- Carries the throttle servo of a petrol drone, and with a second strut holds the fuel tank's rear stop wall off the firewall.
- Datum: the firewall's front face; x forward, y right from the centre plane.
- Firewall: 9 mm thick. Stop wall: 4 mm thick, from y -50 to 50, its rear face at x 54. Each has a slot 30.2 mm wide and 6.4 mm high, centred on y -25, at one height.
- The servo's cradle is bonded on top. Its foot covers x 1 to 51 and y -53.5 to 2.
- Loads: 140 N from the full tank at launch, shared with the strut; 53 N from the servo's rod, fore and aft.
- Petrol vapour and engine vibration.
- Make 120 a year.

The slots ask for a flat plate with a tab at each end. I use 6 mm birch plywood, laser cut; petrol vapour does not attack it.

Between the walls the plate is 54 mm long, so its shoulders set the distance. It is 61.5 mm wide, which leaves 3 mm beside the servo's cradle on each side for a bead of glue. The 30 mm tabs stand off centre because the slots do. The front one is 4 mm long and ends flush with the stop wall. The rear one is 8 mm long and ends 1 mm inside the firewall, so nothing sticks out toward the engine.

The tank pushes on the shoulders. The stop wall ends at y -50, so 25 mm of them bears there, or 25 x 6 = 150 mm². If the strut took nothing, 140 N would make 0.9 MPa, so strength does not set the thickness; the slots and a firm glued base for the servo do.

The part in build123d (millimetres):

```python
"""Throttle shelf.
Here x runs aft, and the firewall's front face lies at x = 256; y is the brief's, and z runs up from the shelf's underside."""

from build123d import *

PLY_DECK = 4
PLY_FRAME = 6
PLY_THICK = 9
BAY_Z = (-46, 9.5)
BAY_FLOOR = -6.2
POD = [(-655, 0, 178, 178, 1, 1), (-646, 22, 157, 204, 1, 1), (-610, 45, 126, 239, 1, 1), (-560, 63, 100, 267, 0.92, 1),
       (-495, 77, 83, 298, 0.88, 0.95), (-420, 85, 75, 322, 0.9, 0.82), (-350, 88, 75, 329, 0.88, 0.7), (-280, 88, 77, 319, 0.7, 0.6),
       (-210, 88, 80, 304, 0.48, 0.55), (-140, 88, 81, 298, 0.36, 0.55), (-40, 88, 81, 298, 0.36, 0.55), (10, 88, 81, 301, 0.36, 0.55),
       (140, 88, 81, 301, 0.36, 0.55), (200, 86, 84, 299, 0.38, 0.55), (265, 80, 92, 294, 0.45, 0.6)]
POD_END = POD[-1][0]
REAR_WALL_X = 198
FIREWALL_X = POD_END - PLY_THICK
STRUT_Z = 144
SHELF_TAB_Y = -25
THROTTLE_Y = -7.5
THROTTLE_SERVO = (238, 239)


def middle(pair):
    return (pair[0] + pair[1]) / 2


def around(centre, width):
    return centre - width / 2, centre + width / 2


def plate(outline, thickness):
    with BuildPart() as part:
        extrude(outline, thickness, dir=(0, 0, 1))
    return part.part


def rectangle(x, y, radius=0):
    """A face between two values of x and two of y."""
    with BuildSketch() as face:
        with Locations((middle(x), middle(y))):
            if radius:
                RectangleRounded(x[1] - x[0], y[1] - y[0], radius)
            else:
                Rectangle(x[1] - x[0], y[1] - y[0])
    return face.sketch


SHELF_Z = THROTTLE_SERVO[1] + BAY_FLOOR - PLY_FRAME
STOP_TABS = [(around(y, 30), (z, z + PLY_FRAME)) for y, z in ((SHELF_TAB_Y, SHELF_Z), (0, STRUT_Z))]
y = (THROTTLE_Y + BAY_Z[0] - 3, THROTTLE_Y + BAY_Z[1] + 3)
tab = STOP_TABS[0][0]

with BuildSketch() as outline:
    add([rectangle((REAR_WALL_X + PLY_DECK, FIREWALL_X), y), rectangle((REAR_WALL_X, POD_END - 1), tab)])

result = plate(outline.sketch, PLY_FRAME)
```
